A drone's left wing panel plugs onto the body, and this part closes its inner end and joins its fittings. Measure x aft from the root's leading edge, s outward and z up from the chord line. The wing's chord is 218 mm; its 0.8 mm skins start at s = 0. The body's curved side lies about 1 to 5 mm inboard of that. A 12 mm spar passes at x 67, z 3.9; a 4 mm locating pin at x 150 and a keyed 8 mm electrical plug at x 108, both at z 3.6. A 3 mm thick sprung catch lies at x 82: its arm, z 1.5 to 5, reaches into the body and lifts 1.2 mm to release, and its two screws sit at s 38 and 46, z 3.6. On landing, 150 N acts 40 mm behind the spar. The year's need is 200.

The spar carries the bending, so this rib mainly resists twist: 150 N × 40 mm = 6 N m. The pin is 83 mm behind the spar and takes 6 / 0.083 = 72 N.

I print it in PA12, because one face must match the wing's section and the other the body's curved side. The face is 1 mm thick and stands 0.3 mm off the body. Inboard of s = 0 the rib is flush with the wing; outboard of it, a 0.8 mm wall steps in under the skins and runs to s = 6, where they are bonded.

The spar's boss is 14.4 mm across and reaches s = 12, for bond length. The pin has a 7 mm boss, and the plug's bore has a flat that keeps its poles in place. The catch is screwed to a block at s 34 to 50, held out by a 1.5 mm web. Its window is open up to z = 6.6, so the arm can lift clear.

CAD program (FreeCAD, mm):

```python
"""Left root rib."""

import math

import FreeCAD as App
import Part
from FreeCAD import Vector

SIDES = (-1, 1)  # left, right
LEAD_IN = 0.4
SMALL_PILOT = 1.7
HULL = [(24, 18.5, 18.5, -16, 0, 18.5, 2, 2), (31, 21, 21, -21, 0, 21, 2, 2), (40, 25, 25, -27, 0, 24.5, 2, 2.1), (60, 32, 30, -34, 0, 29, 2.2, 2.8),
        (110, 45, 41, -38, 1, 35.5, 2.4, 4), (160, 56, 48, -42, 3, 40, 2.5, 5), (225, 69, 55, -50, 6, 45, 2.5, 7), (300, 81, 65, -51, 8, 48, 2.6, 8),
        (350, 84.5, 67, -51, 8, 48, 2.7, 8), (420, 85, 67, -51, 6, 48, 2.7, 8), (480, 84.5, 65, -51, 3, 46.5, 2.7, 8), (540, 81, 58, -51, 0, 44, 2.6, 8),
        (630, 63, 46, -49, 2, 38, 2.5, 7), (700, 50, 37, -39, 4, 32.5, 2.5, 5), (775, 38, 29, -28, 6, 28, 2.5, 3.5), (890, 25, 22, -11, 9, 25, 2.5, 2.7),
        (980, 16, 15, -1, 12, 24, 2.5, 2.5), (1015, 12, 12, 3, 13, 23, 2.6, 2.6), (1056, 10, 10, 7, 14, 21, 2.8, 2.8)]
SHELL_DRAFT = 2
BOND = 0.18  # bond line on a shell's free inner face
FRAME_WALL = 0.8
WING_ROOT, DIHEDRAL, INCIDENCE, ROOT_CHORD, EDGE_SWEEP = (315, 86.5, 9.5), 3.8, 3, 218, 3.3
WING = [*[(s, front, ROOT_CHORD - s * math.tan(math.radians(EDGE_SWEEP))) for s, front in ((-20, 0), (180, 4), (365, 8), (535, 18), (615, 29))],
        (660, 42, 178), (700, 58, 173), (725, 77, 168), (737, 100, 164), (742, 132, 160)]
UPPER_FOIL = [(0, 0), (0.004, 0.007), (0.015, 0.0155), (0.04, 0.028), (0.08, 0.041), (0.15, 0.056), (0.24, 0.067), (0.34, 0.07), (0.46, 0.066), (0.6, 0.054), (0.74, 0.037), (0.87, 0.0185), (1, 0)]
LOWER_FOIL = [(0, 0), (0.004, 0.005), (0.015, 0.0095), (0.04, 0.0145), (0.08, 0.0185), (0.15, 0.022), (0.24, 0.023), (0.34, 0.022), (0.46, 0.019), (0.6, 0.014), (0.74, 0.009), (0.87, 0.0045), (1, 0)]
SKIN_WALL, WING_EDGE = 0.8, 0.7
SPAR_X = 67
SPAR_Z = 3.9
SPAR_D = 12
ROOT_Z = 3.6
WING_PLUG_X = 108
WING_PLUG_D = 8
WING_PIN_X = 150
WING_PIN_D = 4
CATCH_X = 82
CATCH_T = 3
CATCH_SCREWS = (38, 46)
CATCH_ARM = (1.5, 5)
BARB = 1.2
ROOT_GAP, ROOT_WALL = 0.3, 1  # the root rib's face stands off the fuselage
PLUG_END = 8


def tan(angle):
    return math.tan(math.radians(angle))


def polar(radius, angle):
    return radius * math.cos(math.radians(angle)), radius * math.sin(math.radians(angle))


def slab(x, y, z):
    """A block between two values on each axis."""
    (x0, x1), (y0, y1), (z0, z1) = sorted(x), sorted(y), sorted(z)
    return Part.makeBox(x1 - x0, y1 - y0, z1 - z0, Vector(x0, y0, z0))


def span(size, centre=0):
    return centre - size / 2, centre + size / 2


def rod(start, end, diameter):
    way = Vector(*end) - Vector(*start)
    return Part.makeCylinder(diameter / 2, way.Length, Vector(*start), way)


def bore(mouth, end, diameter):
    """A hole with a lead-in chamfer."""
    way = (Vector(*end) - Vector(*mouth)).normalize()
    lead_in = Part.makeCone(diameter / 2 + LEAD_IN + 0.1, diameter / 2 - 0.1, LEAD_IN + 0.2, Vector(*mouth) - way * 0.1, way)
    return rod(mouth, end, diameter).fuse(lead_in)


def keyed_rod(start, end, diameter, play=0):
    """A plug's round body, or its seat, along y with a flat that faces aft."""
    x, y, z = start
    flat = slab((x + 0.42 * diameter + play / 2, x + diameter), (y - 1, end[1] + 1), span(2 * diameter, z))
    return rod(start, end, diameter + play).cut(flat)


def blend(rows, x):
    """The row at x, on curves that pass through the given rows and never overshoot them."""
    k = min(max(sum(r[0] <= x for r in rows) - 1, 0), len(rows) - 2)

    def rate(i):
        return [(v - u) / (rows[i + 1][0] - rows[i][0]) for u, v in zip(rows[i], rows[i + 1])]

    def slope(i):
        if i in (0, len(rows) - 1):
            return rate(max(i - 1, 0))
        return [2 * p * q / (p + q) if p * q > 0 else 0 for p, q in zip(rate(i - 1), rate(i))]

    h = rows[k + 1][0] - rows[k][0]
    t = (x - rows[k][0]) / h
    return [(1 + 2 * t) * (1 - t) ** 2 * a + t * (1 - t) ** 2 * h * p + t * t * (3 - 2 * t) * b + t * t * (t - 1) * h * q
            for a, b, p, q in zip(rows[k], rows[k + 1], slope(k), slope(k + 1))]


def skin_point(rows, x, angle, draft, depth=0):
    """A point of the right half of a section, from -90 (keel) to 90 (spine), at a depth below the skin."""
    if depth:
        p = skin_point(rows, x, angle, draft)
        along = skin_point(rows, x, min(angle + 0.1, 90), draft) - skin_point(rows, x, max(angle - 0.1, -90), draft)
        out = Vector(0, along.z, -along.y).normalize()
        q = p - out * (depth * math.hypot(1, (skin_point(rows, x + 1, angle, draft) - p).dot(out)))
        return Vector(x, 0, q.z) if abs(angle) == 90 else q
    _, wide, floor, bottom, mid, top, above, below = blend(rows, x)
    power, high = (above, top - mid) if angle >= 0 else (below, bottom - mid)
    c, s = (abs(v) for v in polar(1, angle))
    u, v = (w / (c ** power + s ** power) ** (1 / power) for w in (c, s))
    y = u * (wide if angle >= 0 else wide - (wide - floor) * v ** 1.5)
    return Vector(x, y, mid + v * (high - math.copysign(y * tan(draft), high)))


def stations(start, end, count):
    """Places along a body, closer together toward its ends."""
    return [start + (end - start) * (1 - math.cos(math.pi * (0.06 + 0.88 * k / count)) / math.cos(0.06 * math.pi)) / 2 for k in range(count + 1)]


def section_edge(points, start, end):
    """A smooth cubic curve through the points, one unit of parameter apart, with given derivatives at its ends."""
    last = len(points) - 1
    factors, terms = [0], [start]
    for i in range(1, last):
        factor = 1 / (4 - factors[-1])
        terms.append(((points[i + 1] - points[i - 1]) * 3 - terms[-1]) * factor)
        factors.append(factor)
    slopes = [end]
    for i in range(last - 1, -1, -1):
        slopes = [terms[i] - slopes[0] * factors[i]] + slopes
    poles = [points[0], points[0] + start * (1 / 3)]
    poles += [points[i] * 2 - points[i + 1] + (slopes[i] * 2 + slopes[i + 1]) * (1 / 3) for i in range(1, last)]
    poles += [points[-1] - end * (1 / 3), points[-1]]
    curve = Part.BSplineCurve()
    curve.buildFromPolesMultsKnots(poles, [4] + [1] * (last - 1) + [4], [float(i) for i in range(last + 1)], False, 3)
    return curve.toShape()


def body(rows, depth=0, draft=0, count=20):
    """A smooth solid along x through the rows."""
    wires = []
    for x in stations(rows[0][0], rows[-1][0], count):
        right = [skin_point(rows, x, 7.5 * k - 90, draft, depth) for k in range(25)]
        ends = [Vector(0, 1, tan(draft)) * right[1].y, Vector(0, -1, tan(draft)) * right[-2].y]
        wires.append(Part.Wire([section_edge([Vector(x, side * p.y, p.z) for p in right], *[Vector(0, side * t.y, t.z) for t in ends]) for side in SIDES]))
    return Part.makeLoft(wires, True, False, False, 8)


def hull(depth=0):
    return body(HULL, depth, SHELL_DRAFT, 40)


def foil(rows, s, table, edge, depth=0, reach=1):
    """(x, height) along one face of an aerofoil from its nose, at a depth below the skin, over a share of the chord."""
    _, front, back = blend(rows, s)
    chord, roots = back - front, [(math.sqrt(u), v) for u, v in table]
    sweep = min(math.hypot(1, (blend(rows, s + 0.1)[1] - front) / 0.1), 7)

    def outer(x):
        u = max(x - front, 0) / chord
        return blend(roots, math.sqrt(u))[1] * chord + edge * u

    def inner(x):
        return min(outer(x - dx * sweep) - dz for dx, dz in (polar(depth, angle) for angle in range(0, 91, 6)))

    nose, tail = front + 1.3 * depth * sweep, front + reach * chord - depth
    return [(x, max(inner(x), 0.1 * outer(x)) if u else 0) for u, x in ((u, nose + u * (tail - nose)) for u, _ in table)]


def foil_edge(points, s, up):
    curve = Part.BSplineCurve()
    curve.interpolate(Points=[Vector(x, s, up * z) for x, z in points], Parameters=[math.sqrt(u) for u, _ in UPPER_FOIL])
    return curve.toShape()


def aerofoil(rows, spans, upper, lower, edge, depth=0, reach=1):
    """A solid along y through aerofoil sections."""
    wires = []
    for s in spans:
        above, below = (foil(rows, s, table, edge, depth, reach) for table in (upper, lower))
        tail = Part.LineSegment(Vector(above[-1][0], s, above[-1][1]), Vector(below[-1][0], s, -below[-1][1])).toShape()
        wires.append(Part.Wire([foil_edge(above, s, 1), tail, foil_edge(below, s, -1)]))
    return Part.makeLoft(wires, True, False, False, 8)


def wing_frame(side):
    return App.Placement(Vector(WING_ROOT[0], side * WING_ROOT[1], WING_ROOT[2]),
                         App.Rotation(Vector(1, 0, 0), side * DIHEDRAL) * App.Rotation(Vector(0, 1, 0), INCIDENCE))


def make_right_root_rib():
    """Closes the wing and follows the fuselage's side; carries spar, pin, plug and catch."""
    inset, block = SKIN_WALL + BOND, (CATCH_X + CATCH_T / 2, CATCH_X + CATCH_T / 2 + 7)
    to_wing = wing_frame(1).inverse().toMatrix()
    rib = aerofoil(WING, (-12, -0.1), UPPER_FOIL, LOWER_FOIL, WING_EDGE)
    rib = rib.fuse(aerofoil(WING, (-0.3, 6), UPPER_FOIL, LOWER_FOIL, WING_EDGE, inset, 0.88))
    pocket = aerofoil(WING, (-11, 7), UPPER_FOIL, LOWER_FOIL, WING_EDGE, inset + FRAME_WALL, 0.8)
    rib = rib.cut(pocket.cut(hull(-ROOT_GAP - ROOT_WALL).transformed(to_wing)))
    rib = rib.fuse([rod((x, -6, z), (x, end, z), d) for x, z, end, d in ((SPAR_X, SPAR_Z, 12, SPAR_D + 2.4), (WING_PIN_X, ROOT_Z, 12, WING_PIN_D + 3), (WING_PLUG_X, ROOT_Z, PLUG_END, WING_PLUG_D + 2.4))])
    rib = rib.fuse([slab((block[0] + 1, block[0] + 2.5), (-6, CATCH_SCREWS[0]), (-2, 11)), slab(block, (CATCH_SCREWS[0] - 4, CATCH_SCREWS[1] + 4), span(8, ROOT_Z))])
    rib = rib.cut(hull(-ROOT_GAP).transformed(to_wing))
    for tool in (bore((SPAR_X, 12, SPAR_Z), (SPAR_X, -15, SPAR_Z), SPAR_D + 0.15),
                 rod((WING_PIN_X, -15, ROOT_Z), (WING_PIN_X, 10, ROOT_Z), WING_PIN_D + 0.1),
                 keyed_rod((WING_PLUG_X, -15, ROOT_Z), (WING_PLUG_X, 15, ROOT_Z), WING_PLUG_D, 0.2),
                 slab(span(CATCH_T + 1, CATCH_X), (-15, 2), (CATCH_ARM[0] - 0.5, CATCH_ARM[1] + BARB + 0.4))):
        rib = rib.cut(tool)
    for s in CATCH_SCREWS:
        rib = rib.cut(rod((block[0] - 1, s, ROOT_Z), (block[1] + 1, s, ROOT_Z), SMALL_PILOT))
    return rib.removeSplitter()


part = make_right_root_rib()

result = part.mirror(Vector(0, 0, 0), Vector(0, 1, 0))
Part.show(result)
```
